- Job: the fixed track of a server rail. A server's side member slides in it, and a rear sleeve telescopes on its outside.
- Datum: the rail's front face. The track starts within 2 mm of it and must reach at least 625 mm.
- Side member: 17.2 mm high neck, 21.1 mm lips of 0.91 mm sheet. It needs about 1 mm of sideways float and must enter easily from the front.
- Sleeve: cavity 38.2 x 4.62 mm; its lips stop 13 mm from the centreline.
- Front bracket: two M3 countersunk screws, 4 mm long, at 30.5 mm and 13 mm either side of centre.
- Two-post bracket: 4 mm rivets at 236 and 248 mm.
- Stop leaf: 8.5 mm wide, on 3 mm flush rivets at 611 and 620 mm; it works outward between 572 and 606 mm.
- Server catch: 7.5 mm wide, stops at 9 mm.
- Load: 33 N m of upright bending.
- Dry indoor use; 400,000 a year.

The sleeve's cavity and the member's lips leave room for a flat C section. Two layers of 1.21 mm DC01 with 2 mm between them make 4.42 mm. The 0.91 mm lip then floats by 1.09 mm.

The section is 38 mm high, with a modulus of about 580 mm³, so 33 N m gives about 57 MPa. The 17.6 mm mouth leaves the member 0.2 mm a side.

At the front, slots free the lips from their curls so that they can flare by 1.3 mm. The mouth also widens to 23.6 mm to gather a misaligned start.

The web alone would give an M3 thread barely 2.4 turns. Drawn collars add 0.8 mm and stand just outside the member's lips. One window takes the catch and another lets the stop leaf through. Rivet holes are countersunk on the sides where something slides.

A progressive die makes the profile and taps the collars. Zinc plating and grease finish the track.

The part in CadQuery (millimetres):

```python
"""Channel, laid on its side: x = 0 is the rail's front face, y is upright in the rack, and the outer face is up."""

from math import atan2, tan
import cadquery as cq

DEPTH_MIN, DEPTH_MAX = 608, 879
T = 1.21
R = 1
GAP, FIT = 0.2, 0.1  # play a side; FIT holds where sleeve and sliding bracket run on the channel
BEND = T + R
CHANNEL_Z = T + FIT
CHANNEL_TOP = CHANNEL_Z + 2 * BEND
PEG_L = 15
TRAVEL = DEPTH_MAX - DEPTH_MIN + PEG_L + 1  # the rail opens past the deepest rack, so that its pegs get behind the post
SCREW_X = 30.5
SCREW_Y = 13
SCREW_D = 3
COLLAR_D, COLLAR_H = SCREW_D + T, 0.8  # tapped collars inside the channel, beside the chassis member's path
FIXED_X, FIXED_L, FIXED_RIVETS = 230, 27.5, (6, 18)
CHANNEL_X, CHANNEL_L, CHANNEL_W = 1, 626, 38
FUNNEL_L, FUNNEL_W = 8, 3  # at the mouth the lips are cut back, and flared toward the server
FLARE, FLARE_RAMP, FLARE_Y, RELIEF_W, RELIEF_END = 1.3, 6, 14, 1.3, 17
FLARE_LINE = [(RELIEF_END, 0), (CHANNEL_X + FUNNEL_L + FLARE_RAMP, 0), (CHANNEL_X + FUNNEL_L, -FLARE), (CHANNEL_X, -FLARE)]
CATCH_WINDOW = (14, 10, 8.5)  # x, length, width: takes the lock spring's catch, under the front bracket
SLEEVE_X = FIXED_X + FIXED_L
WINDOW_X, WINDOW_L, WINDOW_W = (33.5, 328.5), 12, 10.5
MEMBER_T = 0.91
MEMBER_W = 17.2
MOUTH_W = MEMBER_W + 2 * GAP  # between the channel's lips
RIVET_HOLE = 3.2
RIVET_HEAD = 4.4
CHANNEL_SINK = T - MEMBER_T  # heads lie this far under the face that the sleeve runs on
TUBE_HOLE = 4.2
TUBE_SINK = 5.1
PAWL_X = SLEEVE_X + WINDOW_X[0] - WINDOW_L / 2 + TRAVEL
PAWL_RIVETS = (39, 48)
PAWL_WINDOW = (PAWL_X + 16, 36, WINDOW_W)  # in the channel

channel = (
    cq.Workplane("YZ", origin=(CHANNEL_X, 0, CHANNEL_Z + BEND))
    .slot2D(CHANNEL_W, 2 * BEND)
    .slot2D(CHANNEL_W - 2 * T, 2 * R)
    .extrude(CHANNEL_L)
)
mouth = cq.Workplane("XY", origin=(CHANNEL_X, 0, CHANNEL_Z)).box(
    CHANNEL_L, MOUTH_W, BEND, centered=(False, True, False)
)
channel = channel.cut(mouth)

# the lips' front ends are freed from the curls and flared
relief = (
    cq.Workplane("XY", origin=(0, 0, CHANNEL_Z))
    .rect(2 * RELIEF_END, 2 * FLARE_Y)
    .extrude(T)
    .rarray(1, 2 * FLARE_Y + RELIEF_W, 1, 2)
    .slot2D(2 * RELIEF_END + RELIEF_W, RELIEF_W)
    .extrude(T)
)
channel = channel.cut(relief)

# FLARE_LINE is the middle line of the sheet; its faces meet a little to either side of each corner
mitre = T / 2 * tan(atan2(FLARE, FLARE_RAMP) / 2)
shifts = (0, mitre, mitre, 0)
upper = [(x - s, z + T / 2) for (x, z), s in zip(FLARE_LINE, shifts)]
lower = [(x + s, z - T / 2) for (x, z), s in zip(FLARE_LINE, shifts)]
flare_mid = CHANNEL_Z + T / 2 - FLARE / 2
bends = "|Y and (not (<X or >X))"
lips = (
    cq.Workplane("XZ", origin=(0, -MOUTH_W / 2, CHANNEL_Z + T / 2))
    .polyline(upper + lower[::-1])
    .close()
    .extrude(FLARE_Y - MOUTH_W / 2)
    .edges(bends)
    .filter(lambda e: abs(e.Center().z - flare_mid) < T / 2)  # inside of the bends
    .fillet(R)
    .edges(bends)
    .filter(lambda e: abs(e.Center().z - flare_mid) > T / 2)  # outside of the bends
    .fillet(R + T)
    .mirror("XZ", union=True)
)
channel = channel.union(lips)

funnel = (
    cq.Workplane("XY")
    .polyline([
        (CHANNEL_X, -MOUTH_W / 2 - FUNNEL_W),
        (CHANNEL_X + FUNNEL_L, -MOUTH_W / 2),
        (CHANNEL_X + FUNNEL_L, MOUTH_W / 2),
        (CHANNEL_X, MOUTH_W / 2 + FUNNEL_W),
    ])
    .close()
    .extrude(CHANNEL_Z + T)
)
channel = channel.cut(funnel)

for x, length, width in (CATCH_WINDOW, PAWL_WINDOW):
    window = (
        cq.Workplane("XY", origin=(x, 0, CHANNEL_TOP - T))
        .rect(length, width)
        .extrude(T)
        .edges("|Z")
        .fillet(0.8)
    )
    channel = channel.cut(window)

top = cq.Workplane("XY", origin=(0, 0, CHANNEL_TOP))
inside = cq.Workplane(cq.Plane(origin=(0, 0, CHANNEL_TOP - T), xDir=(1, 0, 0), normal=(0, 0, -1)))

screws = [(SCREW_X, y) for y in (-SCREW_Y, SCREW_Y)]  # tapped M3
collars = top.pushPoints(screws).circle(COLLAR_D / 2).extrude(-(T + COLLAR_H))
channel = (
    channel.union(collars)
    .copyWorkplane(top)
    .pushPoints(screws)
    .cskHole(SCREW_D, SCREW_D + 2 * GAP, 90, depth=T + COLLAR_H)  # the drawn mouth clears the screw's neck
    .copyWorkplane(inside)
    .pushPoints([(FIXED_X + x, 0) for x in FIXED_RIVETS])
    .cskHole(TUBE_HOLE, TUBE_SINK, 90, depth=T)
    .copyWorkplane(top)
    .pushPoints([(PAWL_X + x, 0) for x in PAWL_RIVETS])
    .cskHole(RIVET_HOLE, RIVET_HEAD + 2 * CHANNEL_SINK, 90, depth=T)
)

result = channel
```
